- Locates a battery on the floor of a mobile machine's tub; 300 a year.
- Datum: the middle of the battery on the tub's floor. X forward, Y left, Z up, in mm.
- Battery: 170 along X, 250 along Y, 95 high, 5.2 kg.
- A hold-down strap, 50 wide, passes over the battery along Y. Its legs stop sideways movement. Its feet lie beyond y ±126 and share the tray's M5 screws at x ±13, y ±143; the threads are in the tub's floor.
- Rear wall: x −93. Control box: x 100.
- A fuse holder's ear begins at x 26, between y 145 and 155.
- Load: 17 N along X on a 20 degree slope, plus knocks in transport.
- Spray can get in. The machine is overweight.

The strap already holds the battery down and sideways, so the tray only has to stop it fore and aft. One piece of 2 mm 5052 with two folds does that. The lips are 22 mm high and 171 mm apart, which leaves 0.5 mm at each end of the battery.

The folded part is as long as the battery, 250 mm. Only a tongue 50 mm wide runs on to y ±153, under the strap's feet, so four screws hold tray and strap together. That width keeps the tongue 1 mm from the fuse holder's ear.

The floor only needs to carry a flat battery, so two windows of 51 × 200 mm are cut out. They save 2 × 51 × 200 × 2 mm³, about 110 g. A 30 mm rib stays between them.

The laser cuts outline, windows and holes in one go. The tray stays uncoated.

CAD program (OpenSCAD, mm):

```openscad
// Battery tray. The brief's datum, the middle of the battery on the tub's floor, lies at x -237, y 0, z 25 here.

$fn = 96;
eps = 0.01;

SIDES = [-1, 1]; // right, left
THIN = 2; // sheet and its inside bend radius
THIN_R = 2;
SHEET = 3;
CLEAR_5 = 5.5;
TUB_Z = 22;
FLOOR = TUB_Z + SHEET;
BATTERY_X = -237;
BATTERY = [170, 250, 95];
STRAP_W = 50;
STRAP_FOOT = 153;
STRAP_SCREW_Y = 143;
STRAP_SCREW_X = [-13, 13];
TRAY_LIP = 22;

// A centred rectangle with corner radius r.
module patch(size, r) {
    offset(r = r)
        square([size[0] - 2 * r, size[1] - 2 * r], center = true);
}

// A trough open at the top, with round lower corners.
module trough(w, bottom, top, r) {
    hull() {
        for (s = SIDES)
            translate([s * (w / 2 - r), bottom + r])
                circle(r);
        translate([-w / 2, bottom + r])
            square([w, top - bottom - r]);
    }
}

// Section of folded sheet: bends have the inside radius r.
module folded(w, h, t, r) {
    difference() {
        trough(w, 0, h, r + t);
        trough(w - 2 * t, t, h + eps, r);
    }
}

module battery_tray() {
    difference() {
        union() {
            rotate([90, 0, 0])
                linear_extrude(BATTERY[1], center = true)
                    folded(BATTERY[0] + 2 * (THIN + 0.5), TRAY_LIP, THIN, THIN_R);
            linear_extrude(THIN)
                patch([STRAP_W, 2 * STRAP_FOOT], 4);
        }
        translate([0, 0, -eps])
            linear_extrude(THIN + 2 * eps)
                for (s = SIDES) {
                    translate([s * (15 + 66) / 2, 0])
                        patch([66 - 15, 200], 10);
                    for (dx = STRAP_SCREW_X)
                        translate([dx, s * STRAP_SCREW_Y])
                            circle(d = CLEAR_5);
                }
    }
}

translate([BATTERY_X, 0, FLOOR])
    battery_tray();
```
